We need the piece that holds the inner end of a drone's arm between two aluminium plates.

Measure from the middle of the tube's inner end, on the lower plate's top face, with X outward. The arm is a carbon tube, 25 wide, 40 high and 1.5 thick, with its underside at 5 mm. The upper plate's underside is at 45 mm.

Both plates have M3 clearance holes at X = 4 and 46, 16.7 mm to each side. The lower one also has holes for 3 mm dowels at X = 4 and 46 on the centreline. The tube's lower wall has an M3 clearance hole at X = 8, 6 mm to the left of centre, looking outward.

The rotor lifts with up to 64 N at X = 733. The tube must not rattle, and the arm must stay put while the upper plate is off. It should be light. Volume: 400 a year.

Lift tries to lever the tube out of the clamp. About the inner screws, 64 N x 729 / 42 mm gives 1.1 kN at the outer pair, or 0.56 kN per M3 screw. That suits threads in 6061, cut 7 mm deep in both faces.

The shape is an open channel, milled from bar in two set-ups. It is 25.4 mm wide, so the tube drops in. Its floor is 5 mm thick.

The body is 44.7 mm high, 0.3 short of the gap between the plates. The upper plate therefore meets the tube first, and its screws squeeze the tube onto the floor. A body of full height could leave the tube loose.

Material stays where the screws are, in four corner pillars. Between them the side walls are cut back to 2 mm.

Two 2.98 mm holes in the floor grip the dowels. One M3 thread in the floor, at the tube's own hole, keeps the arm in while the upper plate is away.

CAD program (FreeCAD, mm):

```python
"""Root clamp. The upper plate squeezes the arm's tube onto the channel's floor; one screw keeps the arm in while that plate is off."""

import FreeCAD as App
import Part
from FreeCAD import Vector

INNER_W = 25
INNER_H = 40
BOND = 0.4
EDGE = 0.4
LEAD_IN = 0.5
DOWEL_PRESS = 0.02
WAY_R = 5.5
CLAMP_FLOOR = 5
CLAMP_L = 50
CLAMP_WEB = 2
PILLAR_D = 8
CLAMP_TAP = 7
CLAMP_GAP, DECK_GAP = INNER_W + BOND, CLAMP_FLOOR + INNER_H  # across the channel, and between the plates
CLAMP_H = DECK_GAP - 0.3  # short of the upper plate, so that its screws squeeze the tube
ROOT_SCREW = (8, 6)
CLAMP_DOWEL, CLAMP_DOWELS = 3, [(PILLAR_D / 2, 0), (CLAMP_L - PILLAR_D / 2, 0)]
PILLARS = [(x, side * (CLAMP_GAP + PILLAR_D) / 2) for x in (PILLAR_D / 2, CLAMP_L - PILLAR_D / 2) for side in (-1, 1)]
PITCH = {2.5: 0.45, 3: 0.5, 4: 0.7, 5: 0.8, 6: 1}
Z = Vector(0, 0, 1)
ENDS = (-1, 1)


def rounded_block(length, width, height, radius, center):
    """A block standing on center, with its upright edges rounded."""
    box = Part.makeBox(length, width, height, center - Vector(length / 2, width / 2, 0))
    upright = [e for e in box.Edges if abs(e.tangentAt(e.FirstParameter).z) > 0.9]
    return box.makeFillet(radius, upright)


def bore(at, way, d, depth):
    return Part.makeCylinder(d / 2, depth, at, way)


def tapped(at, way, d, depth):
    """A blind thread, drilled three pitches deeper."""
    return bore(at, way, d, depth).fuse(bore(at, way, d - PITCH[d], depth + 3 * PITCH[d]))


def lead_in(at, way, d, size=LEAD_IN):
    return Part.makeCone(d / 2 + size, d / 2, size, at, way)


def channel():
    """The space between the webs, widened by a lead-in at the top."""
    half = CLAMP_GAP / 2
    points = [
        Vector(0, -half, CLAMP_FLOOR),
        Vector(0, half, CLAMP_FLOOR),
        Vector(0, half, CLAMP_H - LEAD_IN),
        Vector(0, half + LEAD_IN, CLAMP_H),
        Vector(0, -half - LEAD_IN, CLAMP_H),
        Vector(0, -half, CLAMP_H - LEAD_IN),
    ]
    return Part.Face(Part.makePolygon(points + points[:1])).extrude(Vector(CLAMP_L, 0, 0))


clamp = rounded_block(CLAMP_L, CLAMP_GAP + 2 * PILLAR_D, CLAMP_H, PILLAR_D / 2 - 1, Vector(CLAMP_L / 2, 0, 0))
for side in ENDS:
    center = Vector(CLAMP_L / 2, side * (CLAMP_GAP / 2 + CLAMP_WEB + PILLAR_D), 0)
    clamp = clamp.cut(rounded_block(CLAMP_L - 2 * PILLAR_D, 2 * PILLAR_D, CLAMP_H, WAY_R, center))
clamp = clamp.cut(channel())
clamp = clamp.cut(bore(Vector(*ROOT_SCREW, 0), Z, 3, CLAMP_FLOOR))
for x, y in CLAMP_DOWELS:
    clamp = clamp.cut(bore(Vector(x, y, 0), Z, CLAMP_DOWEL - DOWEL_PRESS, CLAMP_FLOOR))
    clamp = clamp.cut(lead_in(Vector(x, y, 0), Z, CLAMP_DOWEL - DOWEL_PRESS, EDGE))
for x, y in PILLARS:
    clamp = clamp.cut(tapped(Vector(x, y, 0), Z, 3, CLAMP_TAP))
    clamp = clamp.cut(tapped(Vector(x, y, CLAMP_H), -Z, 3, CLAMP_TAP))

result = clamp.removeSplitter()
Part.show(result)
```
